On top of every corner post of a battery module goes a fitting that seats and centres the post of the next module, and by which the module is hoisted; 128,000 are needed a year, for indoor use. Both posts are 40 mm square tubes with a 35 mm bore, the lower one is 247 mm long and tiers repeat every 250 mm; the fittings must sit at 480 × 700 mm centres although the welded tubes vary a little. The upper post presses down with up to 1.5 kN and is locked by an M5 screw through either of its two outward faces, 9 mm above its foot; a module of up to 150 kg hangs from four M8 eye bolts with 13 mm of thread, rated 140 kg each, and on the top tier a sheet cover rests 24.2 mm above the seat, held by M8 screws.

The fitting is a 3 mm cap between two crosses. The cap makes up the 250 mm tier and lies between the two tube ends, so the stack's weight passes through it in plain compression.

The lower cross is 34 mm wide and has 0.5 mm of play a side. A welding jig can therefore set the four lugs at their true centres, within that play. The upper cross is 33 mm wide, with a 10 mm lead-in at 45°, so that a hanging module slides on.

The M8 thread in the middle is 13 mm deep and takes the eye bolt's whole thread. Even if only two of the four ropes pull, each eye bolt carries 75 kg of its 140. This holds only for ropes that hang upright from a lifting frame: the rating is for a pull along the shank, and the lug's 13 mm tip bears only the middle of the eye bolt's 20 mm collar, so a slanting rope would bend the shank. Two neighbouring arms are tapped M5, and quarter turns bring them outward at any corner, so one casting serves all four.

Investment casting forms both crosses without draft, and cast steel can be welded to the post.

CAD program (OpenSCAD, mm):

```openscad
// Stacking lug. A module is hoisted straight up between its neighbours by an eye bolt in each lug

$fn = 96;
eps = 0.01;

PITCH = [[5, 0.8], [8, 1.25]];
TUBE = 40;
TUBE_R = 4;
TUBE_WALL = 2.5;
LUG_H = 24.2;
LUG_LEAD = 10;
LUG_PLAY = 1;
LUG_ARM = 10;
LUG_CAP = 3;
LUG_PLUG = 6;
LUG_PLUG_PLAY = 0.5;
LUG_PLUG_LEAD = 2;
LUG_HALF = TUBE / 2 - TUBE_WALL - LUG_PLAY;
LUG_THREADS = [0, 270];  // the two arms that face out of the frame are tapped
EYE_M = 8;
LUG_EYE_THREAD = 13;  // for eye bolts DIN 580, which come out once the load is set down
STACK_SCREW_Z = 9;
STACK_M = 5;
STACK_THREAD = 12;
CORNER_R = 1.5;  // inside corners of the cross
FOOT_R = 1;      // feet of its arms

// A round hole that reaches depth to both sides of its place.
module pierce(d, depth) {
    cylinder(d = d, h = 2 * depth, center = true);
}

// A post with a rounded lower rim.
module round_post(h) {
    rotate_extrude()
        polygon(concat(
            [[0, 0]],
            [for (a = [-90 : 5 : 0])
                [CORNER_R - FOOT_R + FOOT_R * cos(a), FOOT_R + FOOT_R * sin(a)]],
            [[CORNER_R, h], [0, h]]
        ));
}

// The space between two arms, which leaves their inside corner and feet rounded.
module lug_gap(h) {
    near = LUG_ARM / 2 + CORNER_R;
    hull()
        for (x = [near, TUBE], y = [near, TUBE])
            translate([x, y, 0])
                round_post(h);
}

// A cross from z = 0 to its pointed tip, which enters a post.
module lug_cross(half, tip, lead) {
    knee = tip - lead;
    outline = [
        [-half, -eps], [half, -eps], [half, knee],
        [half - lead, tip], [lead - half, tip], [-half, knee]
    ];
    difference() {
        intersection() {
            rotate([90, 0, 0])
                linear_extrude(2 * TUBE, center = true)
                    polygon(outline);
            rotate([90, 0, 90])
                linear_extrude(2 * TUBE, center = true)
                    polygon(outline);
        }
        for (turn = [0 : 90 : 270])
            rotate([0, 0, turn])
                lug_gap(tip + 1);
    }
}

// A core hole through the cross, tapped M5 from one side.
module stack_thread(turn) {
    rotate([0, 0, turn])
        translate([LUG_HALF, 0, STACK_SCREW_Z])
            rotate([0, 90, 0]) {
                pierce(STACK_M - lookup(STACK_M, PITCH), 2 * LUG_HALF + eps);
                pierce(STACK_M, STACK_THREAD);
            }
}

// Its cap lies on the post's end and seats the post above; the plug has play,
// so that the welding jig sets the four lugs' places.
module lug_casting() {
    translate([0, 0, -LUG_CAP])
        linear_extrude(LUG_CAP)
            offset(r = TUBE_R)
                square(TUBE - 2 * TUBE_R, center = true);
    lug_cross(LUG_HALF, LUG_H, LUG_LEAD);
    translate([0, 0, -LUG_CAP])
        mirror([0, 0, 1])
            lug_cross(TUBE / 2 - TUBE_WALL - LUG_PLUG_PLAY, LUG_PLUG, LUG_PLUG_LEAD);
}

difference() {
    lug_casting();
    pierce(EYE_M - lookup(EYE_M, PITCH), LUG_H + eps);
    translate([0, 0, LUG_H])
        pierce(EYE_M, LUG_EYE_THREAD);
    for (turn = LUG_THREADS)
        stack_thread(turn);
}
```
